The battery of a mobile robot, 7 kg, slides out to the rear in a steel tray. We need the front of that drawer, which also closes the chassis opening. 200 a year, indoors.

Datum: centre line on the ground, looking at the rear plate. The opening is 186 wide and runs from Z 50, where the plate ends and leaves it open below, up to Z 180. The plate round it has M4 threads at (±105,75) and (±105,160).

The tray, 174 wide, joins the inner face, and the battery lies right behind it. A bought folding handle goes on the outside with four M4 at (±35,114) and (±35,127). Two M4 standoffs for the plastic rear cover stand at (0,99) and (0,157).

The handle must pull the tray and battery off a 50 A plug. Keep at least 40 above the ground.

With the battery right behind the door, there is no room for nuts or long screws. So the plate itself must hold the threads, and that sets the thickness: 4 mm of S235 gives each M4 one diameter. It is also stiff enough to be pulled by the handle without a folded rim.

That leaves a flat laser-cut plate, tapped and welded to the tray, then zinc-plated together with it.

It measures 228 x 138 with 6 mm corners. At the sides it laps the opening by 21, which leaves 9 outside the fixing screws. At the top it laps by 2. At the foot there is no plate to lap; the door hangs 6 below the plate's end, and its lower edge stays 44 above the ground.

The four fixing holes are 4.5, so the drawer can find its own place on its plug before the screws are tightened.

The model, in OpenSCAD:

```openscad
// Battery door, drawn lying flat: seen from outside, X runs to the right and Y up from the ground (the brief's Z); Z runs outward from the inner face.

$fn = 96;
eps = 0.01;

SIDES = [-1, 1];  // left, right, seen from outside
CLEAR_4 = 4.5;
DOOR_T = 4;
DOOR_Y = 114;
DOOR_Z = [44, 182];
DOOR_SCREWS = [for (s = SIDES, z = [75, 160]) [s * 105, z]];
HANDLE_Z = 128;
HANDLE_SCREWS = [for (s = SIDES, z = [-14, -1]) [s * 35, z]];
POCKET_Z = [99, 157];

module window(x0, x1, y0, y1, radius) {
    offset(r = radius)
        offset(delta = -radius)
            translate([x0, y0])
                square([x1 - x0, y1 - y0]);
}

// Holes through the door.
module holes(points, d) {
    for (p = points)
        translate([p[0], p[1], -eps])
            cylinder(d = d, h = DOOR_T + 2 * eps);
}

module door() {
    difference() {
        linear_extrude(DOOR_T)
            window(-DOOR_Y, DOOR_Y, DOOR_Z[0], DOOR_Z[1], 6);
        holes(DOOR_SCREWS, CLEAR_4);
        holes([for (z = POCKET_Z) [0, z]], 4);
    }
}

module battery_door() {
    difference() {
        door();
        translate([0, HANDLE_Z, 0])
            holes(HANDLE_SCREWS, 4);
    }
}

battery_door();
```
